A hinge pin for the lever of a hot-swap disk tray, needed 200,000 times a year.

- The lever has two ears with 3.0 bores, about 2.5 thick. Their outer faces are 26.1 apart.
- Just inside them, with 0.3 of play, are two plastic lugs, 3.9 thick, with 3.1 bores.
- The pin turns with the lever and must stay in it for life without a head or clip, as both ends lie next to other trays.
- It is pressed in from above, through all four bores.
- A torsion spring, 3.8 inside, surrounds it between the lugs.
- Load 330 N across the pin, shared by the two ends.

With no room for a head, the pin holds itself by a knurl. It is 2.95 across and 26 long, so it sits flush at the top and just inside the lower ear's face. The last 2.4 swells to 3.1 and bites into the upper ear's 3.0 bore. The rest slides through freely, and a tapered point finds each bore in turn.

Bending decides the material. Each end takes 165 N, about 3.5 from the middle of an ear to the middle of a lug: 165 × 3.5 / 2.5 mm³ is about 230 MPa. Alloy steel 42CrMo4 takes this easily.

It is cut from drawn wire, pointed and swelled in one heading blow, then knurled and nickel-plated. Nothing is turned.

The model, in FreeCAD:

```python
"""Pivot pin."""

import FreeCAD as App
import Part
from FreeCAD import Vector

PIN_D, PIN_LENGTH, KNURL_D, KNURL_L = 2.95, 26, 3.1, 2.4

PIN_PROFILE = [(0, 0), (PIN_D / 2 - 0.4, 0), (PIN_D / 2, 0.9), (PIN_D / 2, PIN_LENGTH - KNURL_L - 0.2),
               (KNURL_D / 2, PIN_LENGTH - KNURL_L), (KNURL_D / 2, PIN_LENGTH), (0, PIN_LENGTH)]

points = [Vector(x, 0, z) for x, z in PIN_PROFILE]
profile = Part.Face(Part.makePolygon(points + [points[0]]))
result = profile.revolve(Vector(0, 0, 0), Vector(0, 0, 1), 360)

Part.show(result)
```
